- Five of these stand between the floor and the deck of a bench-top sampling station.
- The clear height between the plates is 217.9 mm. Both plates are 9.53 mm aluminium, countersunk for M6 screws from outside.
- Needles hang from the deck and pierce vials that ride on the floor, so the deck must stay parallel and must not sway.
- Loads on the whole set: up to 250 N of weight, 180 N of needle force pulling deck and floor apart or together, and a 100 N sideways push on the housing.
- Surroundings: room air, with a chance of spilt medium.
- Needed: 1,000 a year.

Sway decides the diameter, because weight hardly matters: 250 N on a single pillar would give 1.3 N/mm².

I take 15.875 mm aluminium bar. Its second moment of area is 3,118 mm⁴. A push of 100 N, shared by five pillars with both ends held square, moves the deck by 20 x 217.9³ / (12 x 69,000 x 3,118) = 0.08 mm. A needle won't miss its vial for that.

The ends are faced on the lathe, since equal lengths keep the deck parallel and flat ends hold the pillars square. A 0.5 mm chamfer stops a burr from tilting them.

Each end has an M6 thread 14 mm deep. A 20 mm countersunk screw reaches 10.5 mm into it, more than one and a half diameters. Bright bar needs no work on its outside, so each piece is only faced, chamfered and tapped.

The model, in FreeCAD:

```python
"""Station pillar."""

import FreeCAD as App
import Part
from FreeCAD import Vector

TAP_DRILL = {3: 2.5, 4: 3.3, 5: 4.2, 6: 5, 8: 7, 10: 8.5, 12: 11}
PITCH = {3: 0.5, 4: 0.7, 5: 0.8, 6: 1, 8: 1, 10: 1.5, 12: 1}  # M8 and M12 are fine threads
UP = Vector(0, 0, 1)
DOWN = Vector(0, 0, -1)
CENTRE = [(0, 0)]


def on_top(points, z):
    return [(Vector(x, y, z), DOWN) for x, y in points]


def under(points, z):
    return [(Vector(x, y, z), UP) for x, y in points]


FLOOR_Z = 13
FLOOR_T = 9.53
DECK_TOP = 250
FLOOR_TOP = FLOOR_Z + FLOOR_T
DECK_Z = DECK_TOP - FLOOR_T
PILLAR_D = 15.875


def turned(*outline):
    """Revolves an outline of (diameter, z) about z."""
    points = [Vector(d / 2, 0, z) for d, z in outline]
    half = Part.Face(Part.makePolygon(points + points[:1]))
    return half.revolve(Vector(0, 0, 0), UP, 360)


def drill(shape, d, places, depth):
    return shape.cut([Part.makeCylinder(d / 2, depth, point, way) for point, way in places])


def tap(shape, size, places, depth):
    """A blind thread, with the tap drill running on three pitches under it."""
    shape = drill(shape, size, places, depth)
    return drill(shape, TAP_DRILL[size], places, depth + 3 * PITCH[size])


d = PILLAR_D
length = DECK_Z - FLOOR_TOP
size = 6
depth = 14

bar = turned((0, 0), (d - 1, 0), (d, 0.5), (d, length - 0.5), (d - 1, length), (0, length))
bar = tap(bar, size, on_top(CENTRE, length) + under(CENTRE, 0), depth)

result = bar
Part.show(result)
```
